This flat plate is the backbone of a 75 g camera quadcopter. Datum: centre of the motor pattern, top face; nose toward -x.

- Motors at (±40.5, ±45), in rubber grommets. Their groove is 11.6 mm in diameter and 1.3 mm wide, and wants 0.2 mm of squeeze all round and across its width.
- Each motor's arm points outward at 49 degrees from the x axis.
- A guard clips round each motor mount: hooks 7.2 mm wide at radius 8.3, square to the arm, and a 1.7 mm screw 9.2 mm outward of the motor.
- Body screws, 1.7 mm, at (-28.7, ±7) and (24.5, 0).
- Motor plugs, 4.2 x 3 mm, pass through at (-8.2, ±8.6) and (12, ±8.6).
- The flight board stands 4 mm above the plate on a foam pad, 20 mm along x and 10 mm across, stuck on at (1.8, 0).
- It supports a camera holder 20.8 mm wide from x = -25.1 to -16.4, and a nose face at x = -33.
- Loads: 0.33 N thrust per motor; 1 m falls, perhaps onto one motor.
- Leads rub along it.
- 20,000 a year.

The grommet fixes two sizes: an 11.2 mm bore and a thickness of 1.5 mm. At that thickness the arms need a strong sheet, so I use 7075-T6 aluminium. With 20,000 a year, a die pierces and blanks it from strip. Tumbling rounds the edges for the leads, and black anodising follows.

Arms 6.5 mm wide have a modulus of 2.4 mm³. At 500 MPa and a 40 mm lever they take about 30 N at the motor before they stay bent. A fall onto one motor may exceed that, so it needs a test.

Each arm ends in a ring of 8.8 mm radius. Two notches, 9.2 mm wide at the rim and cut to radius 8.2, seat the guard's hooks with 0.1 mm to spare. A rounded lobe carries the guard's screw in a 1.9 mm hole. The plug slots are 6 x 4.8 mm with 1.2 mm corners. Fillets blend the arms into the middle, where bending is greatest.

The part in FreeCAD (millimetres):

```python
"""X plate."""

import math
import FreeCAD as App
import Part
from FreeCAD import Vector

MOTOR_X, MOTOR_Y = 40.5, 45
ARM_SWEEP = 41  # of each arm, from the cross axis
CORNERS = {"front right": (-1, 1), "rear left": (1, -1), "front left": (-1, -1), "rear right": (1, 1)}  # motors 1 to 4
CLEAR_D = 1.9
FRONT_POSTS = [(-28.7, -7), (-28.7, 7)]
REAR_POST = (24.5, 0)
POSTS = [*FRONT_POSTS, REAR_POST]
PLATE_T = 1.5
NOSE_X, TAIL_X = -33, 27.5
PLATE_SIDE = [(NOSE_X, 9), (-18, 17.5), (-15, 16.5), (-2, 16.3), (16, 14), (TAIL_X, 6.5)]  # half outline of the middle
ARM_W, ARM_L, ARM_BLEND = 6.5, 48, 2
RING_R, RING_BORE = 8.8, 11.2
NOTCH_R, NOTCH_W = 8.2, 10  # the two seats of a guard's hooks; their rounded ends lie beyond the hooks' sides
GUARD_SCREW_AT, LOBE_R = 9.2, 2.2
LOBE_BLEND = 6
CORNER_R = 1
LEAD_SLOTS = [(x, y) for x in (-8.2, 12) for y in (-8.6, 8.6)]  # a motor plug passes each, and then out between plate and flight board
LEAD_SLOT, LEAD_SLOT_R = (6, 4.8), 1.2
PLATE_WINDOWS = [(-21, 11, 5), (19.5, 10, 3.5)]  # x, length across, width


def arm_angle(corner):
    sx, sy = CORNERS[corner]
    return math.degrees(math.atan2(sy * math.cos(math.radians(ARM_SWEEP)), sx * math.sin(math.radians(ARM_SWEEP))))


def arm(corner):
    """The frame on a motor's axis, with x outward along its arm."""
    sx, sy = CORNERS[corner]
    return App.Placement(Vector(sx * MOTOR_X, sy * MOTOR_Y, 0), App.Rotation(Vector(0, 0, 1), arm_angle(corner)))


def both_sides(half):
    """A closed outline from its half at +y."""
    return [*half, *((x, -y) for x, y in reversed(half) if y)]


def line(start, end):
    return Part.LineSegment(start, end).toShape()


def arc(centre, start, end):
    """The shorter arc about a centre."""
    middle = (start - centre) + (end - centre)
    middle.normalize()
    return Part.Arc(start, centre + middle * (start - centre).Length, end).toShape()


def plate_of(edges):
    """A closed outline at z = 0, filled and extruded down by the plate's thickness."""
    return Part.Face(Part.Wire(edges)).extrude(Vector(0, 0, -PLATE_T))


def upright_edges(shape, where):
    return [e for e in shape.Edges if e.BoundBox.ZLength > PLATE_T / 2 and where(e.CenterOfMass)]


def make_notch():
    """The seat of a guard's hook at +y."""
    origin = Vector(0, 0, 0)
    x = NOTCH_W / 2
    top = 1.5 * RING_R
    cx = x - CORNER_R
    cy = math.sqrt((NOTCH_R + CORNER_R) ** 2 - cx ** 2)
    right, left = Vector(cx, cy, 0), Vector(-cx, cy, 0)
    seat_right = right * (NOTCH_R / (NOTCH_R + CORNER_R))
    seat_left = left * (NOTCH_R / (NOTCH_R + CORNER_R))
    return plate_of([
        line(Vector(x, top, 0), Vector(-x, top, 0)),
        line(Vector(-x, top, 0), Vector(-x, cy, 0)),
        arc(left, Vector(-x, cy, 0), seat_left),
        arc(origin, seat_left, seat_right),
        arc(right, seat_right, Vector(x, cy, 0)),
        line(Vector(x, cy, 0), Vector(x, top, 0)),
    ])


def make_arm():
    """An arm that ends in a ring with a lobe for the guard's screw."""
    origin = Vector(0, 0, 0)
    screw = Vector(GUARD_SCREW_AT, 0, 0)
    root_r = 2 * ARM_BLEND

    # centres of the blends between ring and lobe, and between ring and arm
    neck_x = ((RING_R + LOBE_BLEND) ** 2 - (LOBE_R + LOBE_BLEND) ** 2 + GUARD_SCREW_AT ** 2) / (2 * GUARD_SCREW_AT)
    neck_y = math.sqrt((RING_R + LOBE_BLEND) ** 2 - neck_x ** 2)
    root_y = ARM_W / 2 + root_r
    root_x = -math.sqrt((RING_R + root_r) ** 2 - root_y ** 2)

    sides = []
    lobe_ends = []
    for side in (1, -1):
        neck = Vector(neck_x, side * neck_y, 0)
        root = Vector(root_x, side * root_y, 0)
        neck_lobe = screw + (neck - screw) * (LOBE_R / (LOBE_R + LOBE_BLEND))
        neck_ring = neck * (RING_R / (RING_R + LOBE_BLEND))
        root_ring = root * (RING_R / (RING_R + root_r))
        root_arm = Vector(root_x, side * ARM_W / 2, 0)
        sides.append([
            arc(neck, neck_lobe, neck_ring),
            arc(origin, neck_ring, root_ring),
            arc(root, root_ring, root_arm),
            line(root_arm, Vector(-ARM_L, side * ARM_W / 2, 0)),
        ])
        lobe_ends.append(neck_lobe)
    inner_end = line(Vector(-ARM_L, ARM_W / 2, 0), Vector(-ARM_L, -ARM_W / 2, 0))
    lobe = Part.Arc(lobe_ends[1], Vector(GUARD_SCREW_AT + LOBE_R, 0, 0), lobe_ends[0]).toShape()
    outline = [*sides[0], inner_end, *reversed(sides[1]), lobe]

    notch = make_notch()
    return plate_of(outline).cut([notch, notch.rotated(origin, Vector(0, 0, 1), 180)])


def make_lead_slot(x, y):
    length, width = LEAD_SLOT
    slot = Part.makeBox(length, width, PLATE_T, Vector(x - length / 2, y - width / 2, -PLATE_T))
    return slot.makeFillet(LEAD_SLOT_R, upright_edges(slot, lambda p: True))


def make_window(x, length, width):
    r = width / 2
    y = length / 2 - r
    return plate_of([
        line(Vector(x + r, -y, 0), Vector(x + r, y, 0)),
        Part.Arc(Vector(x + r, y, 0), Vector(x, y + r, 0), Vector(x - r, y, 0)).toShape(),
        line(Vector(x - r, y, 0), Vector(x - r, -y, 0)),
        Part.Arc(Vector(x - r, -y, 0), Vector(x, -y - r, 0), Vector(x + r, -y, 0)).toShape(),
    ])


def make_hole(centre, diameter):
    return Part.makeCylinder(diameter / 2, PLATE_T + 2, centre - Vector(0, 0, PLATE_T + 1))


def make_x_plate():
    one_arm = make_arm()
    points = [Vector(x, y, 0) for x, y in both_sides(PLATE_SIDE)]
    middle = Part.Face(Part.makePolygon(points + points[:1])).extrude(Vector(0, 0, -PLATE_T))
    plate = middle.multiFuse([one_arm.transformed(arm(c).toMatrix()) for c in CORNERS]).removeSplitter()
    plate = plate.makeFillet(ARM_BLEND, upright_edges(plate, lambda p: abs(p.y) < 20 and p.x > NOSE_X + 1))
    plate = plate.makeFillet(CORNER_R, upright_edges(plate, lambda p: abs(p.x - NOSE_X) < 0.01))

    cuts = [make_lead_slot(x, y) for x, y in LEAD_SLOTS]
    cuts += [make_window(x, length, width) for x, length, width in PLATE_WINDOWS]
    for c in CORNERS:
        cuts.append(make_hole(arm(c).Base, RING_BORE))
        cuts.append(make_hole(arm(c).multVec(Vector(GUARD_SCREW_AT, 0, 0)), CLEAR_D))
    cuts += [make_hole(Vector(x, y, 0), CLEAR_D) for x, y in POSTS]
    return plate.cut(cuts)


result = make_x_plate()
Part.show(result)
```
